A mower's cutter is raised by a stainless M8 x 1.25 screw that turns in place at up to 80 rpm. Please design the nut that rides on it and carries the cutter.

It sits in an ear of glass-filled nylon with a reamed 13.0 mm bore, 24 mm high and about 18 mm across outside. Take the ear's lower face as datum. At the lowest cutting height a fixed boss stands 4 mm below that face, so nothing may reach it. The nut must not turn or work loose in the ear.

The lift is rated at 300 N and gives 470 N at the servo's peak; the cutter's weight always presses the ear down. The screw is greased at assembly and not again for years. One per machine, 3,000 a year.

Brass C360 runs well on a stainless screw, where a stainless nut could gall, and it turns and taps easily from bar.

The main choice is where the load goes. A flange 17 mm across and 2 mm thick lies under the ear, so the cutter rests on it. The press fit stops the nut from turning, and holds it in the ear when the lift drives down onto its stop. Its upper edge has a 0.5 mm chamfer, so at 470 N the ring between 13 and 16 mm presses the nylon with 6.9 MPa, which it bears easily. The flange leaves 2 mm to the boss at the lowest setting.

Above it a 14 mm shank, knurled to 13.08 mm, is pressed into the 13.0 mm bore. The thread runs through the whole 16 mm, nearly 13 turns, which spreads the peak load to about 2.4 MPa on the flanks. That low pressure is what lets the grease last.

CAD program (FreeCAD, mm):

```python
"""Lead nut."""

import FreeCAD as App
import Part
from FreeCAD import Vector

NUT_D = 13


def stepped(z, steps, edge=0.5, inside=False):
    """The line (radius, z) of a shaft or bore from z through steps (diameter, end), its outer corners chamfered."""
    line, way = [], 1 if inside else -1
    for k, (d, end) in enumerate(steps):
        rises = [min(edge, way * (steps[j][0] - d) / 4) if 0 <= j < len(steps) else edge for j in (k - 1, k + 1)]
        line += [(d / 2 + way * rises[0], z), (d / 2, z + rises[0])] if rises[0] > 0 else [(d / 2, z)]
        line += [(d / 2, end - rises[1]), (d / 2 + way * rises[1], end)] if rises[1] > 0 else [(d / 2, end)]
        z = end
    return line


def section(outside, inside):
    """The half section of a turned piece, in the plane through its axis."""
    points = [Vector(r, 0, z) for r, z in outside + inside[::-1]]
    return Part.Face(Part.makePolygon(points + points[:1]))


NUT_OUT = stepped(-2, [(NUT_D + 4, 0), (NUT_D + 0.08, 14)])
NUT_IN = stepped(-2, [(8, 14)], 0, True)

nut = section(NUT_OUT, NUT_IN).revolve(Vector(0, 0, 0), Vector(0, 0, 1), 360)

result = nut
Part.show(result)
```
